Behind the finger drives of a right robotic hand lies a circuit board whose plugs and leads must be covered, yet reached for service. Take x out of the palm from the wrist axis, y toward the index finger and z toward the fingertips. The board's back face is at x = -16.1 and its leads run back to x = -28. The cover closes an opening in the back shell, whose edge runs down x = -15 and turns outward to z = 64.5; at z = 96 the shell's side walls have their inner faces about 34.4 mm from the axis. Two blocks in that shell, with tops at z = 129, take 2.2 mm tapping screws along z at x = -21, y = ±12.6. The hand works indoors and gets knocked on its back. Make 150 a year.

A cover that must come off often should need few screws, so it is located at the sides and screwed at one end. Two tongues, 10.4 mm long, tuck behind the back shell's side walls near z = 95. Two screws then pull it down on the blocks.

The screws go through a 1.5 mm floor at the knuckle end in 2.5 mm holes. That end is a guard with seven ribs, 1.6 mm wide and 8.4 mm apart. Both screws fall midway between two ribs, in gaps of 6.8 mm, so their 4.2 mm heads sit below the ribs' tops. The ribs also stiffen the edge that meets a knock first.

The crown bulges to about 34 mm behind the wrist axis and clears the leads behind a 1.7 mm wall. Double curves, tongues and ribs at 150 a year suit printing in tough resin; it is painted.

The part in build123d (millimetres):

```python
"""Right dome."""

from functools import cache
from math import acos, dist, hypot, sin, tan
from build123d import *

RIGHT, LEFT = 0, 1
CLEARANCE = {1.6: 1.8, 2: 2.4, 2.2: 2.5, 2.5: 2.9, 3: 3.4}
WRIST_D = 45
COLLAR_CEILING = 46
COLLAR_TOP = 49
NECK_R = 25.7
NECK_EDGE_R = 1.6
WALL = 1.7
PALM_X = 9.1
HAND_ROWS = [
    (45, -25, -23, 10, -17, 21, 28, 22, 16, 22, 14, 1),
    (49, -25, -23.4, 10, -17.5, 23, 29, 22, 18, 21.6, 14, 0.62),
    (56, -24.2, -23.6, 11.5, -18, 26.6, 31.6, 22.2, 21.6, 20.6, 14, 0.1),
    (63, -24.2, -23, 18, -18, 30.4, 34, 21.6, 25.8, 20.2, 13, 0),
    (67.5, -26.6, -23.2, 24, -18.2, 32.4, 35.4, 20.8, 27.8, 19.6, 12, 0),
    (72, -30.2, -26.2, 26, -19.5, 33.6, 36.2, 20.4, 28.4, 16, 11, 0),
    (80, -31.6, -27.8, 27, -21, 34.6, 36.9, 20.6, 28.8, 11.6, 9, 0),
    (88, -32.3, -28.5, 27.6, -21.8, 35, 37.1, 20.6, 29, 9.8, 8, 0),
    (95, -32.8, -29, 28, -22.3, 35.2, 37.2, 14.8, 31.2, PALM_X, 7, 0),
    (103, -33.2, -29.4, 28.3, -22.8, 35.4, 37.2, PALM_X, 33, PALM_X, 7, 0),
    (124, -33.9, -30, 28.8, -23.4, 35.7, 37.3, PALM_X, 33.2, PALM_X, 7, 0),
    (149, -34.2, -30.4, 29, -23.8, 35.9, 37.5, PALM_X, 33.4, PALM_X, 7, 0),
]
DECK = [(-42, 134), (-20.5, 134.8), (-18, 138), (0, 138.8), (19, 139.6), (42, 139.2)]  # top edge, seen from the palm
TROUGH = [(-10, 141), (-16, 135.5, 6), (-23, 135.2, 8), (-38, 149)]  # between knuckles and guard
TROUGH_TILT = 1.7
COWL_ROWS = [(-18, -17, 6, 9.7, 8, 1), (-11, -14.2, 6, 9.55, 6, 1), (-3, -12.1, 6, 9.5, 3.4, 1)]  # limb rows of the rim behind a finger
COWL_OUTLINE = [(-20, -17.5), (3.2, -15.6), (3.2, -7.5), (-6, -7.2, 6), (-20, -3.2)]
SCALLOP_ROWS, SCALLOP_FRONT = [(-16, -15.4, -14.6, 4.6), (-13.5, -13.9, -12.5, 3.6), (-10, -12.7, -11.5, 3), (-5.9, -12, -11.6, 3)], -8  # between two cowls: z, x at its edges and in its middle, half width
DOME_SEAM = [(-15, 155), (-15, 74, 16), (-24, 64.5), (-40, 64.5), (-40, 155)]
VENTS, VENT_PITCH, VENT_RIB, VENT_RIB_DROP, VENT_FLOOR = 8, 8.4, 1.6, 1, 130.5
GUARD_POCKET = [(-16.5, -33.2), (-22.6, -33), (-28, -27), (-31.4, 0, 120), (-28, 27), (-22.6, 33), (-16.5, 33.2)]
DOME_SCREWS = [(-21, -12.6), (-21, 12.6)]
DOME_PEG_Z = 96
RECESS_X, RECESS_R, RECESS = 8.4, 2.5, [(14.5, 69.5, 3), (45, 69.5), (45, 101, 3), (14.5, 101, 6)]
LEAD_SLOT = [(15.5, 74.5, 1), (29.4, 74.5, 1), (29.4, 91.5, 1), (15.5, 91.5, 1)]
COVER_NOTCH, COVER_NOTCH_Z = (11, 11.2, 3.8), (76, 92)  # takes the corner of the bent thumb
BOSS_WIDTH = 14.8
BOSS_BOTTOM = 53.6
BOSS_WALL = 0.9
BOSS_BLEND = 1.5
BUTTON_Z = 56.4
BUTTON_D = 8.6
BEZEL_D = 16
BUTTON_PANEL, BUTTON_PANEL_HEIGHT = [(-8.6, 47), (8.6, 47), (10.2, 57, 30), (13.6, 64.4), (-13.6, 64.4), (-10.2, 57, 30)], 0.4
CHASSIS_FRONT = -8
CHASSIS_THICKNESS = 3
CHASSIS_BACK = CHASSIS_FRONT - CHASSIS_THICKNESS
SPRING_LANE = 5.8
KNUCKLE_X = -0.5
FINGERS = {"little": (-28.3, 146.8, -4), "ring": (-9.5, 150.6, -1.8), "middle": (9.3, 152, 0.8), "index": (28.1, 152, 2.8)}  # y, z, fan
KNUCKLE = (0, 0)
CRANK_PIN = (-5.8, -6.8)
TONGUE_WIDTH = 10
CLAMP_LENGTH = 6
BASE_DEPTH = 15
BASE_WIDTH = 14
BASE_R = 5.5
BASE_TOP = -12.8
MOTOR_FACE = -45
POCKET_BOTTOM = -35
SWING_AXIS = (20, 24)
BRACKET_TOP = 69.5


def outline(corners):
    """A face from its corners, each sharp or rounded."""
    points, path = [Vector(c[0], c[1]) for c in corners], []
    for k, corner in enumerate(corners):
        at = points[k]
        if len(corner) == 2:
            path.append([at])
            continue
        back, on = (points[k - 1] - at).normalized(), (points[(k + 1) % len(points)] - at).normalized()
        half = acos(back.dot(on)) / 2
        run, rise = corner[2] / tan(half), corner[2] / sin(half) - corner[2]
        path.append([at + back * run, at + (back + on).normalized() * rise, at + on * run])
    edges = []
    for part, following in zip(path, path[1:] + path[:1]):
        if len(part) == 3:
            edges.append(Edge.make_three_point_arc(*part))
        if (part[-1] - following[0]).length > 1e-6:
            edges.append(Edge.make_line(part[-1], following[0]))
    face = Face(Wire(edges))
    return face if face.normal_at().Z > 0 else -face


def oblong(u0, u1, v0, v1, radius=0):
    return [(u, v, radius) if radius else (u, v) for u, v in ((u0, v0), (u1, v0), (u1, v1), (u0, v1))]


def disc(centre, radius):
    return Pos(*centre) * Face(Wire.make_circle(radius))


def as_face(shape):
    return outline(shape) if isinstance(shape, list) else shape


def along_x(shape, x0, x1, mode=Mode.ADD):
    """Extrudes a (y, z) sketch."""
    return extrude(Plane.YZ.offset(x0) * as_face(shape), x1 - x0, dir=(1, 0, 0), mode=mode)


def along_y(shape, y0, y1, mode=Mode.ADD):
    """Extrudes an (x, z) sketch."""
    return extrude(Plane.XZ.offset(-y0) * as_face(shape), y1 - y0, dir=(0, 1, 0), mode=mode)


def along_z(shape, z0, z1, mode=Mode.ADD):
    """Extrudes an (x, y) sketch."""
    return extrude(Plane.XY.offset(z0) * as_face(shape), z1 - z0, dir=(0, 0, 1), mode=mode)


def across(shape, width=120, mode=Mode.ADD):
    """Extrudes an (x, z) sketch evenly to both sides."""
    return along_y(shape, -width / 2, width / 2, mode)


def spun(profile, at=Plane.XY, mode=Mode.ADD):
    """Revolves an (r, z) profile about the plane's normal."""
    return revolve(at * (Plane.XZ * outline(profile)), Axis(at.origin, at.z_dir), mode=mode)


def drilled(d, at, way, depth):
    extrude(Plane(at, z_dir=way) * disc((0, 0), d / 2), depth, mode=Mode.SUBTRACT)


def even(rows, count, sizes=4):
    """Rows at even steps, on curves that pass through the given ones without overshoot."""
    steps = [dist(a[:sizes], b[:sizes]) for a, b in zip(rows, rows[1:])]
    rates = [[(v - u) / h for u, v in zip(a, b)] for a, b, h in zip(rows, rows[1:], steps)]
    slopes = [rates[0], *([2 * p * q / (p + q) if p * q > 0 else 0 for p, q in zip(a, b)] for a, b in zip(rates, rates[1:])), rates[-1]]
    out = []
    for i in range(count):
        s, k = i * sum(steps) / (count - 1), 0
        while k < len(steps) - 1 and s > steps[k]:
            s, k = s - steps[k], k + 1
        t, h = s / steps[k], steps[k]
        out.append([(1 + 2 * t) * (1 - t) ** 2 * a + t * (1 - t) ** 2 * h * p + t * t * (3 - 2 * t) * b + t * t * (t - 1) * h * q
                    for a, b, p, q in zip(rows[k], rows[k + 1], slopes[k], slopes[k + 1])])
    return out


def limb(rows, wall=0, at=Plane.XY):
    """A finger-shaped solid through limb rows; with `wall`, the room inside it."""
    sections = []
    for z, back, front, half, back_r, front_r in even(rows, 3 * len(rows) - 4) if len(rows) > 2 else rows:
        back, front, half, back_r, front_r = back + wall, front - wall, half - wall, back_r - wall, front_r - wall
        section = outline([(back, -half, back_r), (front, -half, front_r), (front, half, front_r), (back, half, back_r)])
        sections.append((at.offset(z) * section).outer_wire())
    return Solid.make_loft(sections)


def for_hand(part, hand):
    """The right hand's piece, or its mirror image for the left."""
    return mirror(part, Plane.XZ) if hand == LEFT else part


def finger_frame(name):
    y, z, fan = FINGERS[name]
    return Pos(KNUCKLE_X, y, z) * Rot(-fan, 0, 0)


def hand_section(row):
    """Control points of the hand's section, from the crown round the little finger's side."""
    z, crown, corner_x, corner_y, crease_x, crease_y, half, heel_x, heel_y, palm_x, palm_r, circle = row
    corners = [(crown, 0, 11), (corner_x, -corner_y, 1.5), (crease_x, -crease_y, 2), (-7, -half, 6), (6, -half + 0.3, 3), (heel_x, -heel_y, 2.5),
               (heel_x, 7, 3), (palm_x, 14, 2.5), (palm_x, half - 0.3, palm_r), (-7, half, 6), (crease_x, crease_y, 2), (corner_x, corner_y, 1.5)]
    points = []
    for k, (x, y, blend) in enumerate(corners):
        at = Vector(x, y, z)
        before, after = (Vector(*corners[j % len(corners)][:2], z) - at for j in (k - 1, k + 1))
        points += [at + before * min(blend / before.length, 0.62 if k == 8 else 0.34), at, at + after * min(blend / after.length, 0.55 if k == 8 else 0.34)]
    return [p + (Vector(p.X, p.Y).normalized() * (NECK_R + 0.15) - Vector(p.X, p.Y)) * circle for p in points]


@cache
def hand_body(grow=0):
    """The hand's skin from neck to knuckle guard, grown or shrunk by a thickness."""
    net = [hand_section(row) for row in even(HAND_ROWS, 36, 1)]
    sections = []
    for i, ring in enumerate(net):
        points = []
        for j, at in enumerate(ring):
            around = (ring[(j + 1) % len(ring)] - at).normalized() + (at - ring[j - 1]).normalized()
            up = net[min(i + 1, len(net) - 1)][j] - net[max(i - 1, 0)][j]
            out = Vector(around.Y, -around.X).normalized()
            points.append(at + out * grow * hypot(1, up.dot(out) / up.Z) * 2 / around.length)
        sections.append(Wire([Edge.make_bspline(points, range(len(points) + 1), 3, periodic=True)]))
    return Solid.make_loft(sections)


def thumb_boss(wall=0):
    """The boss under the thumb, or the room in it."""
    x, y = SWING_AXIS
    r = BOSS_WIDTH / 2 - wall
    with BuildPart() as boss:
        along_z([(-4, y - r - 6, 4), (x - 6, y - r - 0.6, 8), (x + r, y - r, r - 0.1), (x + r, y + r, r - 0.1), (6, y + r, 8), (-4, y - wall, 4)], BOSS_BOTTOM + wall, BRACKET_TOP + wall)
        fillet(boss.edges().group_by(Axis.Z)[0], 3.2 - wall)
    return boss.part


def cover_notch(wall=0):
    (x, y, r), (low, high) = COVER_NOTCH, COVER_NOTCH_Z
    along_z([(x - wall, 17), (x - wall, y - wall, r + wall), (25, y - wall), (25, 17)], low - wall, high, Mode.SUBTRACT)


def knuckle_cowl():
    """The raised rim behind one finger."""
    with BuildPart() as cowl:
        add(limb(COWL_ROWS))
        across(COWL_OUTLINE, mode=Mode.INTERSECT)
    return cowl.part


def cowl_scallops():
    """The hollow blends that join the cowls into one rim."""
    with BuildPart() as scallop:
        for z, edge, middle, half in SCALLOP_ROWS:
            with BuildSketch(Plane.XY.offset(z)):
                with BuildLine():
                    ThreePointArc((edge, -half), (middle, 0), (edge, half))
                    Polyline((edge, half), (SCALLOP_FRONT, half), (SCALLOP_FRONT, -half), (edge, -half))
                make_face()
        loft()
    knuckles = list(FINGERS.values())
    return [Pos(KNUCKLE_X, (y0 + y1) / 2, (z0 + z1) / 2) * Rot(-(fan0 + fan1) / 2, 0, 0) * scallop.part for (y0, z0, fan0), (y1, z1, fan1) in zip(knuckles, knuckles[1:])]


def finger_room():
    """What one finger and its base need inside the shells."""
    front, half = BASE_DEPTH / 2 + 0.3, BASE_WIDTH / 2 + 0.3
    with BuildPart() as room:
        across(disc(KNUCKLE, 12.5), 16.9)
        along_x(oblong(-20, 20, -20, 20), -20, -11.2, Mode.SUBTRACT)
        along_z([(-10.6, -half), (front, -half, BASE_R), (front, half, BASE_R), (-10.6, half)], MOTOR_FACE - CLAMP_LENGTH - 0.3, 0)
        across(oblong(0, front, BASE_TOP - 0.3, 0), TONGUE_WIDTH + 0.6)
        along_z(disc((0.2 - hypot(*CRANK_PIN), 0), SPRING_LANE / 2), POCKET_BOTTOM, 0)  # the pull spring swings out with the crank pin
    return room.part


@cache
def hand_shell():
    """Palm shell, back shell and dome, before they are parted."""
    with BuildPart() as room:
        add(hand_body(-WALL))
        along_z(oblong(-50, 50, -50, 50), 40, COLLAR_CEILING + 0.8, Mode.SUBTRACT)
        along_x([*[(y, z - WALL) for y, z in DECK], (42, 155), (-42, 155)], CHASSIS_BACK - 0.5, 30, Mode.SUBTRACT)
        step_y, step_z = DECK[1]  # a rib under the deck's step
        along_x(oblong(step_y, step_y + 4.5, step_z - WALL - 0.2, 140), CHASSIS_BACK - 0.5, 30, Mode.SUBTRACT)
        across(oblong(-40, CHASSIS_BACK - 0.5, VENT_FLOOR - 1.5, 155), mode=Mode.SUBTRACT)
        along_x([(13, BRACKET_TOP - 1.4, 4), (46, BRACKET_TOP - 1.4), (46, 102.5), (13, 102.5, 7)], RECESS_X - 1.5, 30, Mode.SUBTRACT)
        cover_notch(1.5)
    with BuildSketch() as pockets:  # between the ribs of the knuckle guard
        add(outline(GUARD_POCKET))
        with GridLocations(0, VENT_PITCH, 1, VENTS - 1):
            Rectangle(90, VENT_RIB, mode=Mode.SUBTRACT)
    with BuildPart() as trough:
        across([*TROUGH, (-38, 160), (-10, 160)])
    tilted = trough.part.rotate(Axis((0, 0, 135), (1, 0, 0)), TROUGH_TILT)
    with BuildPart() as over_ribs:
        add(Pos(0, 0, -VENT_RIB_DROP) * tilted)
        along_z(GUARD_POCKET, VENT_FLOOR, 155, Mode.INTERSECT)
    with BuildPart() as panel:
        add(hand_body(BUTTON_PANEL_HEIGHT))
        along_x(BUTTON_PANEL, -40, -15, Mode.INTERSECT)
    with BuildPart() as recess:
        along_x(RECESS, RECESS_X, 30)
        fillet(recess.edges().group_by(Axis.X)[0].filter_by(lambda e: e.center().Z < RECESS[0][1] + 0.1), RECESS_R)
    neck = HAND_ROWS[0][0]
    with BuildPart() as shell:
        add(hand_body())
        add(thumb_boss())
        fillet(shell.edges(Select.NEW).filter_by(lambda e: e.center().Z < BRACKET_TOP - 0.1), BOSS_BLEND)
        along_x([*DECK, (42, 155), (-42, 155)], -19, 30, Mode.SUBTRACT)
        add(panel.part)
        spun([(NECK_R - 3, neck - 0.2), (NECK_R + 0.3, neck + 0.1, NECK_EDGE_R), (NECK_R + 3.3, neck + 4), (40, neck + 4), (40, neck - 0.2)], mode=Mode.SUBTRACT)
        add(tilted, mode=Mode.SUBTRACT)
        add([finger_frame(name) * knuckle_cowl() for name in FINGERS])
        add(cowl_scallops())
        add(over_ribs.part, mode=Mode.SUBTRACT)
        along_z(pockets.sketch, VENT_FLOOR, 155, Mode.SUBTRACT)
        add(recess.part, mode=Mode.SUBTRACT)
        cover_notch()
        bezel = Plane((0, 0, BUTTON_Z), z_dir=(-1, 0, 0))
        spun([(0, 21), (BEZEL_D / 2, 21), (BEZEL_D / 2, 23.4), (6.4, 25.8, 1), (5.2, 25.8, 0.5), (4.6, 25), (0, 25)], bezel)
        add(room.part, mode=Mode.SUBTRACT)
        add(thumb_boss(BOSS_WALL), mode=Mode.SUBTRACT)
        add([finger_frame(name) * finger_room() for name in FINGERS], mode=Mode.SUBTRACT)
        along_x(LEAD_SLOT, 5, 12, Mode.SUBTRACT)
        (edge, low, _), (_, high, _) = LEAD_SLOT[1:3]  # a bevel behind its edge leads the cable round the index motor
        along_z([(RECESS_X - 0.2, edge - 0.4), (RECESS_X - 2, edge + 2), (RECESS_X - 2, edge - 0.4)], low + 1, high - 1, Mode.SUBTRACT)
        drilled(WRIST_D + 0.5, (0, 0, 40), (0, 0, 1), COLLAR_TOP - 39.7)
        drilled(BUTTON_D + 0.5, bezel.origin, bezel.z_dir, 30)
    return shell.part


@cache
def make_dome(hand=RIGHT):
    if hand == LEFT:
        return for_hand(make_dome(), hand)
    with BuildPart() as dome:
        add(hand_shell())
        across(DOME_SEAM, mode=Mode.INTERSECT)
        for side in (-1, 1):  # tongues that locate it in the back shell
            along_z([(-19.5, side * 32.4), (-12.6, side * 32.4), (-12.6, side * 34.1), (-15.3, side * 34.1), (-15.3, side * 35), (-19.5, side * 34.6)], DOME_PEG_Z - 6.2, DOME_PEG_Z + 4.2)
        for x, y in DOME_SCREWS:
            drilled(CLEARANCE[2.2], (x, y, VENT_FLOOR), (0, 0, -1), 2)
    return dome.part


result = make_dome()
```
